Design the rear wall of a small robot's body; it carries the main power switch.

The wall stands between two horizontal plates, each 2 mm thick, with 32 mm between their inner faces. Take the middle of that gap as datum. Both plates have slots of 8.8 × 2.3 mm, centred 13 mm to each side. No screw can reach the wall once the body is closed. Between the neighbouring servos there is 56 mm of width.

The toggle switch has an M12 bush on the datum and a case of 18 × 14 mm behind. Its lock washer is 19 mm across and has a tab of 2 × 0.6 mm, 9.7 mm above the bush's centre, that must stop the switch from turning. Thumbs work the lever many times a day.

Indoor use; 500 a year.

With no access for screws, the wall has to be held by its shape. It is a 42 × 32 mm rectangle that fills the gap between the plates. Two tabs at the top and two at the bottom, each 8.5 mm wide, enter the slots. They stand out 3 mm, so they pass right through the 2 mm plates. Closing the body locks the wall in.

Laser-cut aluminium suits it: the slots ask for 2 mm sheet, and the part is flat. It is tumbled and anodised.

The switch's bush gets a 12.2 mm hole. A round 3 mm hole, 9.7 mm above it, takes the washer's tab, whose diagonal is 2.1 mm. The tab then takes the twist of the lever and of the nut, which friction alone would have to hold. Four 3.2 mm holes near the corners lie outside the washer.

CAD program (FreeCAD, mm):

```python
"""Switch plate. The rear end plate: it takes the M12 bush of the switch and the tab of its lock washer."""

import FreeCAD as App
import Part
from FreeCAD import Vector

M3_CLEAR = 3.2
SERVO_GAP = 32
PLATE_T = 2
END_W = 42
TAB_W = 8.5
TAB_X = 13
TAB_H = 3
SWITCH_HOLE, SWITCH_TAB_AT, SWITCH_TAB_HOLE = 12.2, 9.7, 3  # in the rear plate
END_LARGE = [(15, 10), (15, -10)]


def mirrored(points):
    return [(s * x, y) for x, y in points for s in (1, -1)]


def end_outline():
    outline = Part.makeBox(END_W, SERVO_GAP, PLATE_T, Vector(-END_W / 2, -SERVO_GAP / 2, 0))
    tab_l = SERVO_GAP + 2 * TAB_H
    tabs = []
    for x in (TAB_X, -TAB_X):
        tab = Part.makeBox(TAB_W, tab_l, PLATE_T, Vector(x - TAB_W / 2, -tab_l / 2, 0))
        upright = [e for e in tab.Edges if abs(e.Length - PLATE_T) < 1e-6]
        tabs.append(tab.makeFillet(0.8, upright))
    outline = outline.multiFuse(tabs).removeSplitter()
    for x, y in mirrored(END_LARGE):
        outline = outline.cut(Part.makeCylinder(M3_CLEAR / 2, PLATE_T + 2, Vector(x, y, -1)))
    return outline


plate = end_outline()
plate = plate.cut(Part.makeCylinder(SWITCH_HOLE / 2, PLATE_T + 2, Vector(0, 0, -1)))
plate = plate.cut(Part.makeCylinder(SWITCH_TAB_HOLE / 2, PLATE_T + 2, Vector(0, SWITCH_TAB_AT, -1)))

result = plate
Part.show(result)
```
